The bay is a quadcopter's belly: it houses the battery tray and the craft lands on it. Datum: ground level under the frame's centre, x forward, y left, z up, mm.

It hangs under a frame plate, 61 × 53.6 × 2.5, whose underside is at z 34.5. Beyond x ±16 the plate stays within y ±22.5, and its corners are cut off by 2.6 at 45 degrees. M2.5 screws, 6 long, come down through the plate at (±9, ±23.8). Arms cross at z 37.

The tray enters from behind and fills z 1.6 to 34.1, as far as x 38.5. It is 41 wide, and 44.6 below z 25. Its side latches, z 7 to 25, bend inward from x −2; their barbs reach y ±25 and pull rearward at x −29. Foam 30 × 9, squeezed to 4.2, must press on its front.

M3 screws at (±17.2, ±9.2), (±26, ±18) and (±22.5, 0) are serviced from below. Hard landings: 260 N on the belly, 60 N on the latches. 200 a year.

Catches, screw bosses and a stepped channel in one piece would need a mould with slides. At 200 a year I print it in PA12 powder, which also bears hard landings.

The channel leaves the tray 0.3 mm at each side and has a 1 mm chamfer round its mouth. Each catch face starts at y 24, so it holds 1 mm of barb. Half of 60 N over 18 × 1 mm is 1.7 MPa. Ahead of the catches, the side walls are cut back to give the latches their way.

A pocket in the nose holds the foam. The floor is 1.6 mm thick, and the cheeks are hollow between 1.8 mm ribs to save mass. Four bosses have 3.5 mm holes for threaded inserts. Ten 7.5 mm holes in the floor pass the frame's screws and driver, and drain water.

CAD program (FreeCAD, mm):

```python
"""Battery bay."""

import math
import FreeCAD as App
import Part
from FreeCAD import Vector

ROOT_X = 8  # the arms' axes run at 45 degrees from (+-ROOT_X, 0): a slightly stretched X
ARM_Z = 37
ROOT_SCREW_AT = 13
PLATE_T = 2.5
LOWER_Z = ARM_Z - PLATE_T
PLATE_EAR = 4.5
POST_X = 26
POST_Y = 18
KEY_SCREW_X = 22.5
CORNERS = [(1, 1), (1, -1), (-1, -1), (-1, 1)]  # front left, front right, rear right, rear left
ROOT_HOLES = [(sx * (ROOT_X + ROOT_SCREW_AT / math.sqrt(2)), sy * ROOT_SCREW_AT / math.sqrt(2)) for sx, sy in CORNERS]
POSTS = [(sx * POST_X, sy * POST_Y) for sx, sy in CORNERS]
KEY_SCREWS = [(KEY_SCREW_X, 0), (-KEY_SCREW_X, 0)]
WALL = 1.8
HALF_L, HALF_W, CORNER = 37, 29, 10  # the bay is 2 x HALF_W wide, and its top ends in front at x = HALF_L - CORNER
BAY_TOP, BAY_FLOOR, BAY_REAR, BAY_REAR_CUT = ARM_Z - 0.4, 1.6, 33, 5
BAY_TOE_X, BAY_TOE_H = 50, 2
BAY_SCREWS = [(sx * 9, sy * 23.8) for sx, sy in CORNERS]
PACK_W = 37
PACK_ROOM = 0.8  # at each side and at the front; above it the pack has 2.7 to swell, between its strap and the lower plate
TRAY_WALL = 1.2
TRAY_SIDE = 3
TRAY_FRONT = 38.5
TRAY_PLAY = 0.3
TRAY_STOP = 0.6
MOUTH = 1
TRAY_INNER = PACK_W / 2 + PACK_ROOM
BAY_Y, BAY_WIDE_Y = TRAY_INNER + TRAY_WALL + TRAY_PLAY, TRAY_INNER + TRAY_SIDE + TRAY_PLAY
LATCH_ROOT = -2
LATCH_Z = (7, 25)
LATCH_SLIT = 1
CATCH_X = -29
CATCH_Y = 24
LATCH_BITE = 1
PAD_W = 30
PAD_FITTED = 4.2
DRIVER_HOLE = 7.5  # passes a screw's head
BAY_ROOF_X = 31.2  # the rear bridge begins here, clear of the lower plate


def both_sides(half):
    """A closed outline from its left half, which runs from front to rear."""
    return half + [(x, -y) for x, y in reversed(half)]


def four_quarters(quarter):
    """A closed outline from its front left quarter, which runs from the front to the side."""
    return both_sides(quarter + [(-x, y) for x, y in reversed(quarter)])


def slab(x0, x1, y0, y1, z0, z1):
    return Part.makeBox(x1 - x0, y1 - y0, z1 - z0, Vector(x0, y0, z0))


def outline(points):
    return Part.makePolygon(points + points[:1])


def across(profile, half_width):
    """A solid from its side view, a list of (x, z), that reaches half_width to each side."""
    face = Part.Face(outline([Vector(x, -half_width, z) for x, z in profile]))
    return face.extrude(Vector(0, 2 * half_width, 0))


def mouth_outline(x, half, bottom, top):
    return outline([Vector(x, -half, bottom), Vector(x, half, bottom), Vector(x, half, top), Vector(x, -half, top)])


shoulder = HALF_L - CORNER
side = [(-BAY_REAR, 0), (BAY_TOE_X, 0), (BAY_TOE_X, BAY_TOE_H), (shoulder, BAY_TOP), (-BAY_REAR, BAY_TOP)]
boss_x, cheek, nose = BAY_SCREWS[0][0], BAY_REAR_CUT + 1 - BAY_REAR, TRAY_FRONT + TRAY_STOP
band_bottom, band_top, catch_room = LATCH_Z[0] - LATCH_SLIT / 2, LATCH_Z[1] + LATCH_SLIT / 2, CATCH_Y + LATCH_BITE + 0.4

bay = across(side, HALF_W)
rear_edges = [e for e in bay.Edges if e.CenterOfMass.x < -BAY_REAR + 0.1 and abs(e.CenterOfMass.y) > HALF_W - 0.1]
bay = bay.makeChamfer(BAY_REAR_CUT, rear_edges)
bay = bay.makeFillet(0.9, [e for e in bay.Edges if abs(e.CenterOfMass.y) > HALF_W - 0.1 and e.CenterOfMass.z < BAY_TOP - 0.1])

# channel for the tray, which stops at the nose; a pocket there takes the foam
bay = bay.cut(slab(-BAY_REAR, nose, -BAY_Y, BAY_Y, BAY_FLOOR, BAY_TOP))
bay = bay.cut(slab(-BAY_REAR, nose, -BAY_WIDE_Y, BAY_WIDE_Y, BAY_FLOOR, band_top))
bay = bay.cut(slab(nose, TRAY_FRONT + PAD_FITTED, -PAD_W / 2 - 0.5, PAD_W / 2 + 0.5, BAY_FLOOR, BAY_TOP))
bay = bay.removeSplitter()

# the cheeks are hollow between their ribs
slope = (BAY_TOE_X - shoulder) / (BAY_TOP - BAY_TOE_H)
inside = lambda z: shoulder - 2.4 + (BAY_TOP - z) * slope
pocket = across([(cheek, BAY_FLOOR), (inside(BAY_FLOOR), BAY_FLOOR), (inside(LOWER_Z), LOWER_Z), (cheek, LOWER_Z)], HALF_W - WALL)
pocket = pocket.cut(slab(nose, nose + BAY_TOE_X, -HALF_W, HALF_W, 0, BAY_TOP))
for x in (boss_x, -boss_x):
    pocket = pocket.cut(slab(x - WALL / 2, x + WALL / 2, -HALF_W, HALF_W, 0, BAY_TOP))
    pocket = pocket.cut(slab(x - 3.5, x + 3.5, -HALF_W, HALF_W, BAY_TOP - 9, BAY_TOP))
bay = bay.cut(pocket.removeSplitter()).removeSplitter()

# ways for the latches, and the catches behind their barbs
bay = bay.cut(slab(-BAY_REAR, LATCH_ROOT, -CATCH_Y, CATCH_Y, band_bottom, band_top))
bay = bay.cut(slab(CATCH_X, cheek, -catch_room, catch_room, band_bottom, band_top))
bay = bay.removeSplitter()

# a rear bridge, and a lead-in round the mouth
bay = bay.fuse(slab(-BAY_REAR, -BAY_ROOF_X, -BAY_Y, BAY_Y, LOWER_Z, BAY_TOP)).removeSplitter()
for half, top in ((BAY_Y, LOWER_Z), (BAY_WIDE_Y, band_top)):
    wide = mouth_outline(-BAY_REAR, half + MOUTH, BAY_FLOOR - MOUTH, top + MOUTH)
    narrow = mouth_outline(-BAY_REAR + MOUTH, half, BAY_FLOOR, top)
    bay = bay.cut(Part.makeLoft([wide, narrow], True, True))

# seat of the lower plate
seat = four_quarters([(POST_X + PLATE_EAR + 0.5, POST_Y + 2), (POST_X + 2.2, POST_Y + PLATE_EAR + 0.4), (boss_x + 9, POST_Y + PLATE_EAR + 0.4), (boss_x + 9, HALF_W - WALL)])
bay = bay.cut(Part.Face(outline([Vector(x, y, LOWER_Z) for x, y in seat])).extrude(Vector(0, 0, PLATE_T)))
bay = bay.removeSplitter()

for x, y in BAY_SCREWS:
    bay = bay.cut(Part.makeCylinder(1.75, 5.5, Vector(x, y, LOWER_Z - 5.5)))  # M2.5 inserts
for x, y in ROOT_HOLES + POSTS + KEY_SCREWS:
    # with the tray out, the arms' screws come out this way; rain drains here
    bay = bay.cut(Part.makeCylinder(DRIVER_HOLE / 2, ARM_Z + 2, Vector(x, y, -1)))

result = bay.removeSplitter()
Part.show(result)
```
